Background: the columns of a gantry router are 250 mm square steel tubes, each welded to a base plate. The ram hangs in front of the beam and tries to tip the columns forward. This part braces the foot of the tube against the plate.

What it has to satisfy:
- The base plate leaves a ledge of 65 mm in front of the tube and behind it.
- Three braces stand on each ledge, at -90, 0 and +90 mm from the column's middle.
- M16 screws hold the plate down. Their heads, 24 mm across, are centred 35 mm from the tube, at ±52 and ±156 mm from the middle. They are tightened from above.
- The tipping moment is up to 2 kN m per column.
- Workshop indoors, with dust.
- 480 a year.

2 kN m across a 250 mm tube is 8 kN at its front or rear face, or 2.7 kN for each of three braces. That is little, so a small flat plate does: 10 mm S235, laser-cut and welded along two edges, painted with the column.

It reaches 58 mm out, which leaves 7 mm of ledge for the weld round its toe. It is 75 mm high, of which the cut inner corner leaves 60 mm for the weld up the tube. That weld sees 2700 / (60 x 10) = 4.5 MPa of shear. If the whole force lands at the toe, 58 mm out, it also bends the weld, by 2700 x 58 / (10 x 60² / 6) = 26 MPa. Both are small for S235, which yields at 235 MPa.

The sloping edge doesn't run out to points. It ends 10 mm above the plate and 10 mm from the tube, because a sharp tip would burn away under the torch.

The inner corner is cut off, 15 mm along each edge, because the weld round the tube's foot runs through it. A square corner would ride on that weld, and the brace couldn't sit against both the tube and the plate. The cut clears a weld with legs of 10 mm by (15 - 10) / √2 = 3.5 mm.

At 10 mm thick, the outer braces stay 21 mm clear of the nearest screw heads, which leaves room for the key.

The part in build123d (millimetres):

```python
"""Column gusset."""

from build123d import *

def span(size, middle=0):
    return middle - size / 2, middle + size / 2


GUSSET_T = 10
BASE_GUSSET = (58, 75)
GUSSET_CUT = 15  # clears the weld round the tube's foot


def across(axis, at):
    """The sketch plane square to an axis; it is drawn in (y, z), (x, z) or (x, y)."""
    return {"x": Plane.YZ.offset(min(at)), "y": Plane.XZ.offset(-max(at)), "z": Plane.XY.offset(min(at))}[axis]


def prism(axis, at, outline, radius=0, mode=Mode.ADD):
    with BuildSketch(across(axis, at)) as shape:
        with BuildLine():
            Polyline(*outline, close=True)
        make_face()
        if radius:
            fillet(shape.vertices(), radius)
    extrude(shape.sketch, abs(at[1] - at[0]), dir=across(axis, at).z_dir, mode=mode)


out, high = BASE_GUSSET
with BuildPart() as plate:
    prism("x", span(GUSSET_T), [(GUSSET_CUT, 0), (out, 0), (out, GUSSET_T), (GUSSET_T, high), (0, high), (0, GUSSET_CUT)])

result = plate.part
```
